A small bench pump needs the top half of its case, which users hold while pushing in plugs and fittings at up to about 30 N. Take the centre of the seam as datum. The lower half is 100 wide and 76 deep; from it a tongue 0.9 thick, 56 long and 1.2 high stands up along each side, outer face at x = ±48.8, and four pillars end 10 above the seam at x = ±41, y = -10 and 24, each with a 2.9 mm tapping screw standing 7.7 out of it. Flat 2 mm panels close both ends, outer faces at y = ±36.5; they reach 47.75 to each side and 28.75 above the seam, with 22.75 corner radii. We make 20,000 pumps a year for rooms at 0 to 40 °C.

ABS, injection moulded, gives a light cover that takes tapping screws well. The wall is 2.1 mm and the outside follows the panels, so the shoulders have a 25 mm radius and the shell stands 31 mm high.

Bosses of 5.8 mm hang from the roof to meet the pillars. Their 2.3 mm pilots are 12.2 mm deep, so a screw entering 7.7 mm never bottoms, and a small cone leads it in.

Each end has a rim with a groove that opens toward the seam. It is wider at the mouth than at the roof, which gives draft and guides the panel in; ribs at the roof then pinch it so that it can't rattle.

The rebate for the tongues leaves 0.1 mm at the side and 0.2 mm above. Five bands, 0.2 mm deep, run down each shoulder.

CAD program (build123d, mm):

```python
"""Upper shell."""

from math import radians, tan
from build123d import *

DRAFT = 0.5
LEAN = tan(radians(DRAFT))
UP = (Align.CENTER, Align.CENTER, Align.MIN)
WIDTH, DEPTH, WALL = 100, 76, 2.1
UPPER_H = 31
UPPER_R = 25
EDGE_R, RIM_W, RECESS = 2, 3.5, 1.5  # the rim round each panel
RIB_T = 1.5  # behind each panel
TONGUE_W, TONGUE_H, TONGUE_L = 0.9, 1.2, 56
CRUSH_X, CRUSH_R, CRUSH = 20, 0.4, 0.04  # ribs that pinch the panels in their grooves
BANDS, BAND_W, BAND_PITCH, BAND_DEEP, BAND_X = 5, 4.6, 10.7, 0.2, 25  # the bands start with the corner
SCREWS = [(x, y) for x in (-41, 41) for y in (-10, 24)]
PILLAR_H = 10
BOSS_D, PILOT_D, PILOT_DEEP = 5.8, 2.3, 12.2
PANEL_T = 2


def case_outline(high, radius, inset):
    """One shell seen from the front, inset from its outer face."""
    x, top = WIDTH / 2 - inset, high - inset
    with BuildSketch() as outline:
        Polygon((-x, 0), (x, 0), (x - top * LEAN, top), (top * LEAN - x, top), align=None)
        fillet(outline.vertices().group_by(Axis.Y)[-1], radius - inset)
    return outline.sketch


def case_slab(high, radius, inset, spans):
    """That outline over each span along y; the ends lean for draft."""
    with BuildPart() as slab:
        with BuildSketch(Plane.YZ):
            for a, b in spans:
                Polygon((a, 0), (b, 0), (b - high * LEAN, high), (a + high * LEAN, high), align=None)
        extrude(amount=WIDTH, both=True)
        with BuildSketch(Plane.XZ):
            add(case_outline(high, radius, inset))
        extrude(amount=DEPTH, both=True, mode=Mode.INTERSECT)
    return slab.part


def shell(high, radius):
    """A half case with a rim, a groove and a rib for each panel."""
    face, spare = DEPTH / 2 - RECESS, 0.1 + high * LEAN
    room = face - PANEL_T - RIB_T
    with BuildPart() as half:
        add(case_slab(high, radius, 0, [(-DEPTH / 2, DEPTH / 2)]))
        ends = half.faces().sort_by(Axis.Y)
        fillet([e for f in (ends[0], ends[-1]) for e in f.edges() if e.center().Z > 1], EDGE_R)
        add(case_slab(high, radius, RIM_W, [(-DEPTH, DEPTH)]), mode=Mode.SUBTRACT)
        grooves = [(y - PANEL_T / 2 - spare, y + PANEL_T / 2 + spare) for y in (face - PANEL_T / 2, PANEL_T / 2 - face)]
        add(case_slab(high, radius, WALL, [(-room, room), *grooves]), mode=Mode.SUBTRACT)
        with BuildSketch(Plane.XY.offset(high - WALL)):
            with GridLocations(2 * CRUSH_X, 2 * face - PANEL_T, 2, 2), GridLocations(0, PANEL_T + 2 * (CRUSH_R - CRUSH), 1, 2):
                Circle(CRUSH_R)
        extrude(amount=WALL - RIM_W, taper=2)
    return half.part


with BuildPart() as posts:
    with BuildSketch(Plane.XY.offset(PILLAR_H)):
        with Locations(*SCREWS):
            Circle(BOSS_D / 2)
    extrude(amount=UPPER_H, taper=-DRAFT)
    add(case_slab(UPPER_H, UPPER_R, WALL / 2, [(-DEPTH, DEPTH)]), mode=Mode.INTERSECT)
with BuildPart() as bands:
    with BuildSketch():
        with GridLocations(2 * BAND_X + WIDTH / 2, BAND_PITCH, 2, BANDS):
            Rectangle(WIDTH / 2, BAND_W)
    extrude(amount=UPPER_H + 1, taper=-DRAFT)
    add(case_slab(UPPER_H, UPPER_R, BAND_DEEP, [(-DEPTH, DEPTH)]), mode=Mode.SUBTRACT)
with BuildPart() as upper:
    add(shell(UPPER_H, UPPER_R))
    add(bands.part, mode=Mode.SUBTRACT)
    add(posts.part)
    with BuildSketch(Plane.XY.offset(PILLAR_H)):
        with Locations(*SCREWS):
            Circle(PILOT_D / 2)
    extrude(amount=PILOT_DEEP, taper=DRAFT, mode=Mode.SUBTRACT)
    with Locations(*[(x, y, PILLAR_H) for x, y in SCREWS]):  # leads the screw in
        Cone(PILOT_D / 2 + 0.5, PILOT_D / 2 - 0.1, 0.6, align=UP, mode=Mode.SUBTRACT)
    Box(WIDTH - 2 * (WALL - TONGUE_W - 0.1), TONGUE_L + 0.4, TONGUE_H + 0.2, align=UP, mode=Mode.SUBTRACT)  # rebate

result = upper.part
```
